- Former for the coil of a small electromagnet that trips or closes a circuit breaker.
- A steel plunger, 15.85 mm across, slides 8 mm inside it. A fixed core, 15.9 mm across, enters from one end.
- The steel yoke is 41.9 mm high inside, and its back stands 19 mm from the coil's axis.
- The wire needs at least 270 mm² of room in half section. One version carries 5.25 A without end, so the coil runs warm for years.
- The wire must lie close to the iron.
- It must insulate, and must not feed a flame.
- One part for all coils: 6,000 a year.

Thin walls, insulation and 6,000 a year point to injection moulding. Glass-filled PBT of grade V0 stays stiff when warm and puts itself out.

The bobbin is 41.7 mm high, 0.2 mm less than the yoke. Its flanges are 34 mm across and clear the yoke's back by 2 mm. The barrel is 18.6 mm outside, which leaves 7.7 × 38.7 mm, or 298 mm², for wire.

The bore is 16.05 mm in the middle and opens to 16.45 mm at both ends. Two core pins that meet in the middle can thus be drawn, and the plunger keeps 0.1 mm each side at the tightest place. The barrel's wall is 1.1 to 1.3 mm, so the wire lies close to the iron.

Two jaws form the winding room, so the flanges taper from 1.5 mm at the barrel to 1.35 at the rim. Radii of 0.7 mm under the winding and 1.9 mm at the bore keep the corner even in thickness.

The model, in OpenSCAD:

```openscad
// Release bobbin.

$fn = 96;

T3 = 3.04;
COIL_H = 48;
PLUNGER_D = 16;

BOBBIN_BORE = PLUNGER_D + 0.05;
BOBBIN_RIM = 1.35;
BOBBIN_H = COIL_H - 2 * T3 - 0.2;
WINDING = [34, 18.6];  // outer and inner diameter
// radii where a flange meets the barrel: under the winding, and at the bore
BOBBIN_ROOT = 0.7;
BOBBIN_MOUTH = 1.9;

function unit(v) = v / norm(v);

// The arc of radius r that rounds corner p between its neighbours a and b
function rounded(a, p, b, r) =
    let (
        u = unit(a - p),
        v = unit(b - p),
        h = acos(u * v) / 2,
        c = p + unit(u + v) * r / sin(h),
        start = p + u * r / tan(h) - c,
        a0 = atan2(start.y, start.x),
        sweep = sign(u.y * v.x - u.x * v.y) * (180 - 2 * h),
        n = ceil($fn * abs(sweep) / 360)
    )
    [for (i = [0:n]) c + r * [cos(a0 + sweep * i / n), sin(a0 + sweep * i / n)]];

// A closed outline through [u, v, corner radius]
module outline(points) {
    n = len(points);
    xy = [for (p = points) [p.x, p.y]];
    polygon([
        for (i = [0:n - 1])
            each points[i].z > 0
                ? rounded(xy[(i + n - 1) % n], xy[i], xy[(i + 1) % n], points[i].z)
                : [xy[i]]
    ]);
}

module turned(points) {
    rotate_extrude() outline(points);
}

half = [
    [BOBBIN_BORE / 2 + 0.2, 0, BOBBIN_MOUTH],
    [WINDING[0] / 2, 0, 0],
    [WINDING[0] / 2, BOBBIN_RIM, 0],
    [WINDING[1] / 2, 1.5, BOBBIN_ROOT]
];

turned([
    [BOBBIN_BORE / 2, BOBBIN_H / 2, 0],
    each half,
    for (i = [len(half) - 1:-1:0]) [half[i].x, BOBBIN_H - half[i].y, half[i].z]
]);
```
